Job: hang a swinging float on the sloping tubes of a pool cleaner, and stop it at both ends of its swing.

Use x along the tubes, z across them, y sideways. The valve body has two round tube seats, 48 in diameter, at z = ±27. The upper has barbs just past x = 188, standing 0.8 proud; lugs round the lower one end at x = 197.5. The bracket slides on from the tube end before the tubes go in. A collar ends ahead of it, at x = 124 to 139, and needs a 3 mm gap.

The float's axis is at x = 168, z = −23. Its hubs face inward at y = ±50.1. Each has two opposite dogs, 8 wide, reaching in to y = ±46.3; one goes out to radius 13, the other to 10.9. The swing is 44°, from 4° past plumb on the side away from the tubes, which rise at 40°. With the float laid back toward the tubes, the underside of each leg, at about y = ±53 to ±58, runs from about x = 184, z = −36 to x = 199, z = −37. The pins are 12 in diameter with barbs 13.6 across and 4 wide, and go in from inside.

A 30 N knock lands 345 mm from the axis. Wet, chlorinated, sunny. 60,000 a year.

The knock decides this part: 30 N × 345 mm is 10 N m, or 5 N m a side. Two dogs about 17 mm apart turn that into some 300 N each. The smaller dog's flank, shortened by its round end, touches over 3.5 × 3.9 mm, which makes 22 MPa.

I therefore put a 26 mm boss on each side and cut two notches into its face. Their ends stop the dogs at −4° and 40°, so the pin is spared. The upper notch is open at the rim to let both dogs in; the lower is closed by a rim about 1.7 mm thick. A lug beside each boss also supports the leg when the float lies back.

The pin holes are 12.3 mm, with keyways that pass the barbs.

The shell is ASA, 2.5 mm thick, moulded along the tubes with two slides for the bosses and lugs. A ring round the upper seat snaps behind its barbs. The lower seat enters a close bore, so the bracket can't turn, and the end wall stops on the lugs.

The model, in FreeCAD:

```python
"""Pivot bracket."""

import FreeCAD as App
import Part
from FreeCAD import Vector
from math import cos, radians, sin, sqrt, tan

SLOPE = 40
WALL = 2.5
DRAFT = 1
FAR = 400
TUBE_Z = 27
SOCKET_R, BORE_DRAFT = 24, 0.6
COWL_Y, COWL_WAIST, COWL_TOP, COWL_TOP_R, COWL_X = 46.5, -15, 69, 28, 100
COLLAR_RIM, COWL_GAP, EDGE_R = [(124, 72), (139, 0), (136, -70)], 3, 2
BRACKET_DECK = [(128, 44), (161, 27), (194, 3)]
BRACKET_END, BRACKET_BOTTOM, BRACKET_CORNER = 200, -60, 6
BRACKET_HEEL = [(BRACKET_END, -9), (BRACKET_END, -36), (186, -64)]
BRACKET_NOTCH = [(141, -38), (151, -48), (157, -64)]
BAND_R, BAND_START, BAND_END = 27, 158, 188
PIVOT_X, PIVOT_Z, BOSS_R, BOSS_Y = 168, -23, 13, 49.8
STOP_LUG, STOP_LUG_Y = [(184, -35.7), (199, -37.2), (191, -48)], 57.5
LUG_POCKET_X, LUG_POCKET_Z = 190, -40.7
JOURNAL_D = 12
JOURNAL_PLAY = 0.3
FINGER_W = 4
FINGER_BARB = 0.7
DOG_W, DOG_Y, DOG_R = 8, 46.3, 10.9
FLOAT_RANGE = (-4, 40)


def slope(angle):
    return tan(radians(angle))


def side_prism(face):
    """A face drawn in (x, z), run through along y."""
    return face.translated(Vector(0, -FAR / 2, 0)).extrude(Vector(0, FAR, 0))


def smooth(points):
    """The smooth run through (x, z) points."""
    curve = Part.BSplineCurve()
    curve.interpolate([Vector(x, 0, z) for x, z in points])
    return curve.toShape()


def outline(*parts):
    """A face bounded by (x, z) points joined with lines; a list among them is a smooth run."""
    edges, runs = [], [p if isinstance(p, list) else [p] for p in parts]
    for run, following in zip(runs, runs[1:] + runs[:1]):
        if len(run) > 1:
            edges.append(smooth(run))
        (x0, z0), (x1, z1) = run[-1], following[0]
        edges.append(Part.makeLine(Vector(x0, 0, z0), Vector(x1, 0, z1)))
    return Part.Face(Part.Wire(edges))


def beside(points, distance, count=12):
    """The smooth run through points, moved to its left by distance."""
    edge = smooth(points)
    moved = []
    for p in edge.discretize(count):
        along = edge.tangentAt(edge.Curve.parameter(p))
        moved.append((p.x - along.z * distance, p.z + along.x * distance))
    return moved


def cone_x(x0, r0, x1, r1, z):
    return Part.makeCone(r0, r1, x1 - x0, Vector(x0, 0, z), Vector(1, 0, 0))


def pivot_cone(r, y0, y1, taper):
    """A round on the pivot's axis that shrinks by its taper from y0 to y1."""
    return Part.makeCone(r, r - (y1 - y0) * slope(taper), y1 - y0, Vector(PIVOT_X, y0, PIVOT_Z), Vector(0, 1, 0))


def about_pivot(a, b, turn):
    """The (x, z) point at (a, b) from the pivot, in axes turned by turn."""
    return PIVOT_X + a * cos(turn) - b * sin(turn), PIVOT_Z + a * sin(turn) + b * cos(turn)


def tapered(points, y0, y1, taper, radii=None):
    """A convex outline of (x, z) points that shrinks by its taper from y0 to y1; radii round its corners."""
    wires = []
    for y in (y0, y1):
        inset = (y - y0) * slope(taper)
        corners = [Vector(x, y, z) for x, z in points]
        runs = []
        for point, before, after, r in zip(corners, corners[-1:] + corners[:-1], corners[1:] + corners[:1], radii or [0] * len(corners)):
            a, b = (before - point).normalize(), (after - point).normalize()
            way, half = (a + b).normalize(), a.getAngle(b) / 2
            corner = point + way * (inset / sin(half))
            if r:
                reach = (r - inset) / tan(half)
                middle = corner + way * ((r - inset) * (1 / sin(half) - 1))
                runs.append([corner + a * reach, middle, corner + b * reach])
            else:
                runs.append([corner])
        edges = []
        for run, following in zip(runs, runs[1:] + runs[:1]):
            if len(run) > 1:
                edges.append(Part.Arc(*run).toShape())
            edges.append(Part.makeLine(run[-1], following[0]))
        wires.append(Part.Wire(edges))
    return Part.makeLoft(wires, True, True)


def both_sides(shape):
    return [shape, shape.mirror(Vector(0, 0, 0), Vector(0, 1, 0))]


def cowl(inset, bottom):
    """The egg-shaped cowl along the tubes; its sides run straight down to bottom."""
    top_z = COWL_TOP - COWL_TOP_R
    side_r = (COWL_Y**2 + (top_z - COWL_WAIST) ** 2 - COWL_TOP_R**2) / (2 * (COWL_Y - COWL_TOP_R))
    wires = []
    for x in (-20, 220):
        d = inset + (x - COWL_X) * slope(BORE_DRAFT)
        centre = Vector(x, COWL_Y - side_r, COWL_WAIST)
        way = (Vector(x, 0, top_z) - centre).normalize()
        shoulder, waist = centre + way * (side_r - d), Vector(x, COWL_Y - d, COWL_WAIST)
        flip = lambda p: Vector(p.x, -p.y, p.z)
        middle = centre + (way + Vector(0, 1, 0)).normalize() * (side_r - d)
        c, r = Vector(x, COWL_Y - BRACKET_CORNER, bottom + BRACKET_CORNER), BRACKET_CORNER - d
        a, b, e = c + Vector(0, r, 0), c + Vector(0, r, -r) * sqrt(0.5), c + Vector(0, 0, -r)
        wires.append(Part.Wire([
            Part.Arc(waist, middle, shoulder).toShape(),
            Part.Arc(shoulder, Vector(x, 0, COWL_TOP - d), flip(shoulder)).toShape(),
            Part.Arc(flip(shoulder), flip(middle), flip(waist)).toShape(),
            Part.makeLine(flip(waist), flip(a)),
            Part.Arc(flip(a), flip(b), flip(e)).toShape(),
            Part.makeLine(flip(e), e),
            Part.Arc(e, b, a).toShape(),
            Part.makeLine(a, waist),
        ]))
    return Part.makeLoft(wires, True, True)


def before_collar_end(shift):
    rim = [(x + shift, z) for x, z in COLLAR_RIM]
    return side_prism(outline(rim, (rim[-1][0], -120), (-100, -120), (-100, 120), (rim[0][0], 120)))


def drafted(x0, x1, y0, y1, z0, z1):
    """A bar along the tubes that grows by its draft from x0 to x1."""
    wires = []
    for x in (x0, x1):
        d = (x - x0) * slope(BORE_DRAFT)
        corners = [(y0 - d, z0 - d), (y1 + d, z0 - d), (y1 + d, z1 + d), (y0 - d, z1 + d), (y0 - d, z0 - d)]
        wires.append(Part.makePolygon([Vector(x, y, z) for y, z in corners]))
    return Part.makeLoft(wires, True, True)


def bracket_shell(inset):
    """Cowl and gable, each smaller by inset, and open toward the collar."""
    deck, (x1, z1), (x2, z2), (x3, z3) = beside(BRACKET_DECK, -inset), *BRACKET_HEEL
    heel = [(x1 - inset, z1 - 0.3 * inset), (x2 - inset, z2 + 0.2 * inset), (x3 - 1.1 * inset, z3)]
    shell = cowl(inset, BRACKET_BOTTOM).common(side_prism(outline(deck, *heel, (100, z3), (100, deck[0][1])))).Solids[0]
    if not inset:
        shell = shell.makeFillet(EDGE_R, [e for e in shell.Edges if isinstance(e.Curve, Part.BSplineCurve) and e.CenterOfMass.z > 0 and e.CenterOfMass.x > 110]).Solids[0]
    sections = []
    front, back = BAND_START + 3 - 4 * inset, BRACKET_END + 10
    for x in (front - 10, back):  # the gable starts well inside the cowl
        shrink = 0.8 * (x - front) / (back - front)
        ridge = (BAND_R - 0.4 - inset - shrink, TUBE_Z - 0.4 * inset - 0.1 * shrink)
        eaves = (COWL_Y - 3.5 - 1.2 * inset - shrink, 3.01)  # a hair above the end of the deck
        corners = [ridge, (-ridge[0], ridge[1]), (-eaves[0], eaves[1]), (0, -20), eaves, ridge]
        sections.append(Part.makePolygon([Vector(x, y, z) for y, z in corners]))
    toe = (BRACKET_END - 3 - inset, -3) if inset else (BRACKET_END - 1.2, -8)  # the outer end runs on into the heel
    end = outline((100, -21), (toe[0], -21), toe, (BAND_END - inset, TUBE_Z - 5), (BAND_END - inset, TUBE_Z + 1), (100, TUBE_Z + 1))
    gable = Part.makeLoft(sections, True, True).common(side_prism(end))
    return shell.fuse(gable.Solids[0]).Solids[0]


def band(r, start, end):
    return cone_x(start, r + (BAND_END - start) * slope(BORE_DRAFT), end, r + (BAND_END - end) * slope(BORE_DRAFT), TUBE_Z)


def before_bracket():
    """All that lies ahead of the bracket's front rim, on the collar's side."""
    (x0, z0), *_, (x1, _) = BRACKET_NOTCH
    notch = side_prism(outline((x0 - 10, z0 + 4), BRACKET_NOTCH, (x1, -120), (x0 - 10, -120)))
    room = Part.makeBox(BAND_START - 100, 2 * (BAND_R + 0.6), 55, Vector(100, -BAND_R - 0.6, 15))
    return [before_collar_end(COWL_GAP), notch, room]


def pivot_holes():
    y0, y1 = COWL_Y - 5, COWL_Y + 5
    a, b = (FINGER_W + 0.6) / 2, (JOURNAL_D + 2 * FINGER_BARB + 0.5) / 2
    corners = [about_pivot(u, v, radians(-SLOPE)) for u, v in ((-a, -b), (a, -b), (a, b), (-a, b))]
    keyways = tapered(corners, y0, y1, -BORE_DRAFT)  # keyways pass the pivot's barbs and clock them to the hub
    return both_sides(pivot_cone((JOURNAL_D + JOURNAL_PLAY) / 2, y0, y1, -BORE_DRAFT).fuse(keyways))


def dog_notches():
    """The sectors in which the dogs swing; the upper one is open, and lets both in."""
    front, back = (radians(-SLOPE - angle) for angle in FLOAT_RANGE)
    half = DOG_W / 2 + 0.03
    y0, y1 = DOG_Y - 0.3, BOSS_Y + 0.7

    def sector(way):
        places = ((front, -1, 0), (front, -1, 2 * BOSS_R), (back, 1, 2 * BOSS_R), (back, 1, 0))
        return tapered([about_pivot(way * side * half, way * r, turn) for turn, side, r in places], y0, y1, -DRAFT)

    return [sector(1), sector(-1).common(pivot_cone(DOG_R + 0.2, y0, y1, -DRAFT))]


def lug_pockets():
    return both_sides(drafted(LUG_POCKET_X, BRACKET_END + 40, COWL_Y + 1.5, STOP_LUG_Y - 2.2, LUG_POCKET_Z - 1.4, LUG_POCKET_Z + 1.4))


boss = pivot_cone(BOSS_R, COWL_Y - 2, BOSS_Y, 3)
for notch in dog_notches():
    boss = boss.cut(notch)
lug = tapered(STOP_LUG, COWL_Y - 2, STOP_LUG_Y, DRAFT, [1, 4, 1])  # the leg lies on it

bracket = bracket_shell(0).fuse(band(BAND_R, BAND_START, BAND_END))
bracket = bracket.cut([bracket_shell(WALL), band(SOCKET_R + 0.15, BAND_START - 20, BRACKET_END)] + before_bracket())
bracket = bracket.cut(cone_x(BAND_END - 10, SOCKET_R + 0.4, BRACKET_END + 2, SOCKET_R + 0.12, -TUBE_Z))
bracket = bracket.fuse(both_sides(boss) + both_sides(lug))
bracket = bracket.cut(pivot_holes() + lug_pockets())

result = bracket.removeSplitter()
Part.show(result)
```
